A 20 t transfer cart has a welded frame under a steel deck. Its front casters hang on a rocking beam whose pin rests on two cross members. This is the rear one. Datum: the member's middle, on the cart's centre line.

- It spans between the webs of the side beams, at y ±1,075.
- The deck lies on it at z +100. The frame is 200 high.
- Two girders, 200 square, butt on its rear face (x -100) at y ±750, and a tie of the same section at y 0.
- A saddle for the pin is welded to its front face (x +100), at y ±100. It may push up with 155 kN.
- Deck ribs meet the front face above z +75. Side members, 100 wide, butt on it at y ±1,025, and two light rails are welded underneath at y ±388.
- Battery gas must pass through from front to rear close under the deck, between saddle and girders: at least 60 cm² on each side.
- It must be safe to weld shut.
- 60 a year.

The neighbours leave a space 200 by 200, so I use a square hot-finished box section in S355, sawn to 2,150. It resists twist as well as bending, which matters because the saddle pushes ahead of the beam's middle.

Between the girders the moment is 155 x 1.5 / 4 = 58 kN m. A 16 mm wall gives a section modulus of about 640 cm³, so the stress is 91 MPa.

Gas passes through eight 50 mm holes drilled through both side walls, at y ±140, 220, 300 and 380. Four holes give 79 cm² a side. Their centres lie 48 above the middle, so their upper edges reach z +73, just under the ribs. The first pair clears the saddle by 15 mm. The holes cost about 7 % of the section's stiffness, away from the point of greatest moment.

The same holes let air out while the ends are welded. A 6 mm hole in the underside drains the box.

The part in FreeCAD (millimetres):

```python
"""Rear bearer, about its middle. Its length lies along x here, which is y in the brief; z is up in both."""

import FreeCAD as App
import Part
from FreeCAD import Vector

SIDES = (-1, 1)  # right and left, or rear and front
WIDTH = 2300
CHANNEL_TOE = 75
INNER_Y = WIDTH / 2 - CHANNEL_TOE
TUBE, TUBE_T, TUBE_R, VENT = 200, 16, 24, 6  # hot-finished square box sections, EN 10210
AIRWAY_D, AIRWAY_UP = 50, 48  # charging gas passes through the cross beams just under the deck, and leaves by the rear beam
AIRWAYS = [(i * y, AIRWAY_UP) for i in SIDES for y in (140, 220, 300, 380)]


def rounded_bar(length, width, height, radius):
    """Solid bar along x, about the origin, with its four long edges rounded."""
    bar = Part.makeBox(length, width, height, Vector(-length / 2, -width / 2, -height / 2))
    return bar.makeFillet(radius, [e for e in bar.Edges if e.BoundBox.XLength > length / 2])


def box_section(length, wall=TUBE_T, width=TUBE, height=TUBE, radius=TUBE_R):
    outside = rounded_bar(length, width, height, radius)
    inside = rounded_bar(length + 2 * wall, width - 2 * wall, height - 2 * wall, radius - wall)
    # lets the air out while the ends are welded shut
    vent = Part.makeCylinder(VENT / 2, height, Vector(0, 0, 0), Vector(0, 0, -1))
    return outside.cut(inside).cut(vent)


length = 2 * INNER_Y

beam = box_section(length)
for x, z in AIRWAYS:
    beam = beam.cut(Part.makeCylinder(AIRWAY_D / 2, 2 * TUBE, Vector(x, -TUBE, z), Vector(0, 1, 0)))

result = beam
Part.show(result)
```
